Rotor vibration at about 60 Hz upsets a drone's autopilot, so the unit floats on rubber above the power board. This part carries it.

- Four hollow silicone dampers stand on a 45 mm square. Each has a neck 5 mm wide for a panel of 1.5 mm, and a lip 7 mm wide above it. Each has a stiffness of 0.3 N/mm.
- The autopilot is 54 x 38 mm and weighs 36 g. It is stuck down on foam tape of 50 x 34 mm.
- Plugs stand round the part, outside a 72 mm square, and it needs 4 mm to sway each way.
- The floating mass should ring below 30 Hz.
- It must not short the board 14 mm below if a lead chafes.

Quantity: 150 a year.

A damper's neck is made for a 1.5 mm panel, so this is a flat plate of that thickness. Phenolic laminate insulates, which settles the worry about shorts, and it is routed with its holes in one pass.

The plate is 57 mm square with corners of 6 mm radius. That covers the autopilot's 54 mm length and leaves 3.5 mm of laminate outside each 5 mm damper hole, enough for the lip to rest on. The gap to the plugs is over 7 mm a side, so 4 mm of sway is free.

A 24 mm hole goes through the middle, under the tape.

The plate weighs about 6 g. With the autopilot that makes 42 g on 1.2 N/mm, which rings at about 27 Hz. The leads add a little mass and lower it further, so the rotors' 60 Hz is well above it.

CAD program (CadQuery, mm):

```python
"""Autopilot tray."""

import cadquery as cq

DAMPER_PITCH, DAMPER_HOLE = 45, 5
PILOT_TRAY, PILOT_TRAY_T, PILOT_TRAY_R, PILOT_TRAY_HOLE = 57, 1.5, 6, 24


def grid(width, depth, y=0):
    return [(u * width / 2, y + v * depth / 2) for u in (-1, 1) for v in (-1, 1)]


DAMPER_HOLES = grid(DAMPER_PITCH, DAMPER_PITCH)

result = (
    cq.Workplane("XY")
    .rect(PILOT_TRAY, PILOT_TRAY)
    .extrude(PILOT_TRAY_T)
    .edges("|Z")
    .fillet(PILOT_TRAY_R)
    .faces(">Z")
    .workplane(origin=(0, 0, PILOT_TRAY_T))
    .hole(PILOT_TRAY_HOLE)
    .faces(">Z")
    .workplane(origin=(0, 0, PILOT_TRAY_T))
    .pushPoints(DAMPER_HOLES)
    .hole(DAMPER_HOLE)
)
```
